Hold at least 2.5 L of petrol-oil mix low in the body of an unmanned helicopter. The space is 136 mm wide and 264 mm long, above a flat tray; a gearbox hangs 135 mm over the tray, except over the rearmost 120 mm or so, which are open above. Two 20 mm straps hold the tank down, 80 and 170 mm forward of its rear face. It takes a welded-on neck of 25 mm bore, whose cap and hose nipples stand 29 mm high, and two rubber grommets for 12 mm holes: one for a fuel nipple with an inner hose and weighted pick-up, the other for an upright level probe of 104 mm. The engine shakes it, and it must not leak. 200 are made a year.

Petrol, vibration and 200 a year point to rotomoulded HDPE. The mould is cheap, the body has no seam to split, and the neck can be welded on in the same plastic.

I take 220 × 120 × 114 mm outside. That leaves 8 mm on each side and 21 mm under the gearbox. With a 2.5 mm wall and 18 mm edges it holds about 2.6 L. The round edges let plastic flow evenly in the mould, and let the straps lie smoothly.

- The filler opening is 37 mm from the rear face, behind the gearbox, because the cap is taller than the 21 mm gap.
- The level probe's hole is in the top, 107 mm from the rear, where the tank's depth takes its length.
- The outlet is in the front face, 24 mm above the bottom. It needn't be at the lowest point, as the weighted pick-up lies on the floor.

All three openings are cut after moulding.

The part in build123d (millimetres):

```python
"""Fuel tank. x runs forward and z up; its rear face is at x = -195, and its bottom, on the tray, at z = 216."""

from build123d import *

X = Vector(1, 0, 0)
ORIGIN = Location()


def facing(point, way, across=None):
    """A place whose z points that way."""
    return Location(Plane(point, x_dir=across, z_dir=way))


def block(x, y, z, r=0, axis=Axis.Z, at=ORIGIN, mode=Mode.ADD):
    """A block between those limits, its edges along axis (or all, for None) rounded."""
    solid = Solid.make_box(*(abs(b - a) for a, b in (x, y, z)), Plane((min(x), min(y), min(z))))
    if r:
        solid = solid.fillet(r, solid.edges().filter_by(axis) if axis else solid.edges())
    add(solid.moved(at), mode=mode)


def drill(places, d, depth):
    add([Solid.make_cylinder(d / 2, depth).moved(place * Pos(Z=-depth)) for place in places], mode=Mode.SUBTRACT)


PORT_HOLE = 12
FUEL_TANK, FUEL_WALL, FILLER = ((-195, 25), (-60, 60), (216, 330)), 2.5, Pos(-158, 0, 330)
FILLER_BORE = 25
LEVEL_SENSOR = Pos(-88, 20, FILLER.position.Z)
FUEL_OUTLET = facing((25, -20, 240), X)


def fuel_form(inset):
    with BuildPart() as form:
        block(*((a + inset, b - inset) for a, b in FUEL_TANK), 18 - inset, None)
    return form.part


with BuildPart() as tank:
    add(fuel_form(0))
    add(fuel_form(FUEL_WALL), mode=Mode.SUBTRACT)
    drill([FILLER], FILLER_BORE, 4)
    drill([FUEL_OUTLET, LEVEL_SENSOR], PORT_HOLE, 4)

result = tank.part
```
